A nylon roller under the tip of a pallet fork turns on this axle when the fork meets a board. The workshop must be able to change the roller on the truck.

1. The roller is 40 mm wide with a 10.2 mm bore.
2. Two lugs carry the axle in reamed 10 mm holes. Their outer faces are 58 mm apart.
3. The axle goes in from the side, under the tip's skirt, whose lower edge is 10 mm above the axis.
4. The load is about 1 kN, in the middle, with knocks.
5. The floor is dry but dusty, and nobody will grease it.
6. 600 a year; fastenings must be standard ones.

Access from one side suggests a headed pin with a clip at the far end. The head is 16 mm across and 4 thick, so it passes under the skirt with 2 mm to spare. The far end has a groove of 8 mm for a standard E-clip, which is pushed on from below.

The groove starts 58.8 mm from the head. That leaves 0.8 mm of end play over the lugs, and the axle isn't clamped. Behind it are a 2 mm land and a chamfer that finds the holes.

The shank is 9.95 mm. With the lugs' middles about 50 apart and the load spread over 40, the bending moment is 7.5 N m and the stress 78 MPa. Tempered 42CrMo4 leaves a wide margin for knocks. The roller is plastic and runs dry on a ground surface, so zinc plating is enough. It is turned from bar, quenched and tempered, then ground.

The model, in CadQuery:

```python
"""Entry axle."""

import cadquery as cq

WALL = 8
PLAY = 0.05
END_PLAY = 0.8
ENTRY_PIN = 10
ENTRY_Y = 25


def spun(*points):
    """Revolves the half section (radius, z) about z."""
    return cq.Workplane("XZ").polyline(points).close().revolve(360, (0, 0), (0, 1))


def grooved(size, groove, width, start):
    """The end of a pin: a clip's groove that begins at z = start, a land and a chamfer."""
    r = (size - PLAY) / 2
    return [(r, start), (groove / 2, start), (groove / 2, start + width), (r, start + width), (r, start + width + 2), (r - 1, start + width + 3)]


def headed(size, grip, groove, width, play):
    end = grooved(size, groove, width, grip + play)
    return [(0, -4), (size / 2 + 2.5, -4), (size / 2 + 3, -3.5), (size / 2 + 3, 0), ((size - PLAY) / 2, 0), *end, (0, end[-1][1])]


ENTRY_GRIP = 2 * ENTRY_Y + WALL
ENTRY_AXLE = headed(ENTRY_PIN, ENTRY_GRIP, 8, 1.05, END_PLAY)

result = spun(*ENTRY_AXLE)
```
